We need the piece between a robot arm's foot and a moulding machine's table. Take the arm's vertical axis as the datum, with x and y along the table's edges.

- Table: four M8 threads at x, y = ±78 mm, with 240 x 240 mm free.
- Foot: a 150 mm drum with four ears 12 mm high, which reach 95 mm from the axis. It is held by M8 x 25 screws on a 170 mm circle, at 45° to x.
- Two 8 mm dowels, 20 mm long, locate the foot at x = ±66 mm and must stand 8 mm proud.

The arm must come off without disturbing the table screws. A brake stop can put 444 N m into the plate, tilting or twisting. It sits in the open where hands reach it. We build 1000 a year.

The foot screws have 25 - 12 = 13 mm left for thread, so a 15 mm plate gives them 1.6 diameters in aluminium. When the arm tilts toward one ear, the screw opposite takes at most 444/0.170 = 2.6 kN, which that thread bears easily.

6061-T6 plate is milled, because the dowel holes and threads must share one setting. The dowels press into 7.98 mm holes and stand 12 mm deep. If they alone took the twist, each would carry 444/0.132 = 3.4 kN, or 35 MPa on the hole's wall.

The table screws get 9 mm clearance holes. They lie 110 mm from the axis, so an M8 washer clears the foot's ears by 7 mm and the arm lifts off alone. The plate is 210 mm square, inside the free area, with 3 mm corner radii. Its outer edges are broken 0.4 mm for hands.

CAD program (CadQuery, mm):

```python
"""Mounting plate."""

import math
import cadquery as cq

PRESS = 0.02
EDGE_BREAK = 0.4  # on cut edges that a hand meets
CLEARANCE = {3: 3.4, 4: 4.5, 5: 5.5, 6: 6.6, 8: 9}
FOOT_BOLT_R = 85
DOWEL_D = 8
DOWEL_R = 66
PLATE = 210
PLATE_THICK = 15
PLATE_CORNER = 3
PLATE_SCREWS = 156


def polar(r, angle):
    return r * math.cos(math.radians(angle)), r * math.sin(math.radians(angle))


def circle_points(r, n):
    """n places on a circle, which straddle the x axis."""
    return [polar(r, (k + 0.5) * 360 / n) for k in range(n)]


DOWELS = [(-DOWEL_R, 0), (DOWEL_R, 0)]
TABLE_SCREWS = [(x * PLATE_SCREWS / 2, y * PLATE_SCREWS / 2) for x in (-1, 1) for y in (-1, 1)]

plate = (
    cq.Workplane("XY")
    .rect(PLATE, PLATE)
    .extrude(PLATE_THICK)
    .edges("|Z")
    .fillet(PLATE_CORNER)
    .faces("<Z or >Z")
    .edges()
    .chamfer(EDGE_BREAK)
    .faces(">Z")
    .workplane(origin=(0, 0, PLATE_THICK))
    .pushPoints(TABLE_SCREWS)
    .hole(CLEARANCE[8])
    .pushPoints(circle_points(FOOT_BOLT_R, 4))
    .hole(8)
    .pushPoints(DOWELS)
    .hole(DOWEL_D - PRESS)
)

result = plate
```
